In front of a sweeper's broom hangs a rubber flap that the driver lifts with a pedal to let larger litter in. You are designing the bar it hangs from, which is also its hinge.

Measure from the machine's middle. The frame's side plates have their inner faces at 422 mm on each side, and the welded frame may vary by 3 mm. Shoulder screws with M8 × 13 threads pass through the plates, which are 9.53 mm thick, and are the pivots. Their shoulders seat on the bar's ends and are 10 mm long on the left and 16 mm on the right. The bar must be located on the left, the pedal's side.

The 5 mm rubber and a 3 mm clamp strip lie on the bar's front, held by M6 screws at 0, ±180 and ±360 mm. A rubber seal rests on its back. A lever welded on near the left end brings in up to 13 N m. Dust, grit and wash water are normal. Annual quantity 1,200.

Rubber is clamped on one face and a seal lies on the opposite one, so the bar needs two flat sides. Square S235 bar, 19.05 mm, has them as bought and takes the lever without a key. It only has to be sawn, drilled, tapped and coated.

Twisting is no problem: 13,000 / (0.208 × 19.05³) = 9 MPa.

The length is 840 mm. The left end stands 0.25 mm from its side plate, and its screw's head 10 - 0.25 - 9.53 = 0.22 mm outside it; between them they locate the flap both ways. The right end stays 3.5 mm away, which lets the frame come out up to 3 mm narrow without pinching the bar. The longer shoulder there leaves 16 - 3.5 - 9.53 = 3 mm under the head for a wide frame.

Each end has an 8 mm hole about 16 mm deep, for the M8 pivot screw's 13 mm thread. Five 6 mm holes run right through from front to back for the M6 screws, so chips and dirt can't collect at the bottom of a blind thread.

The part in build123d (millimetres):

```python
"""Flap bar."""

from build123d import *

X = Vector(1, 0, 0)
Y = Vector(0, 1, 0)
SIDES = (1, -1)
SIDE_IN = 422
FLAP_BAR = 19.05
FLAP_HOLES = (-360, -180, 0, 180, 360)
FLAP_ENDS = (SIDE_IN - 0.25, 3.5 - SIDE_IN)  # located on the pedal's side; the other end floats by 3 each way


class Drill(BasePartObject):
    """Holes of one diameter through one wall: they start at the points and run along way."""

    def __init__(self, diameter, points, way, depth):
        way = Vector(way).normalized()
        drills = [Solid.make_cylinder(diameter / 2, depth + 1, Plane(Vector(p) - way * 0.5, z_dir=way)) for p in points]
        super().__init__(Part(drills), mode=Mode.SUBTRACT)


class Block(BasePartObject):
    """A box between two values of x, y and z, with rounded edges if a radius is given."""

    def __init__(self, x0, x1, y0, y1, z0, z1, radius=0, mode=Mode.ADD):
        box = Solid.make_box(abs(x1 - x0), abs(y1 - y0), abs(z1 - z0), Plane((min(x0, x1), min(y0, y1), min(z0, z1))))
        super().__init__(box.fillet(radius, box.edges()) if radius else box, mode=mode)


with BuildPart() as bar:
    Block(*FLAP_ENDS, -FLAP_BAR / 2, FLAP_BAR / 2, -FLAP_BAR / 2, FLAP_BAR / 2)
    Drill(6, [(x, -FLAP_BAR / 2, 0) for x in FLAP_HOLES], Y, FLAP_BAR)
    for side, end in zip(SIDES, FLAP_ENDS):
        Drill(8, [(end, 0, 0)], X * -side, 16)

result = bar.part
```
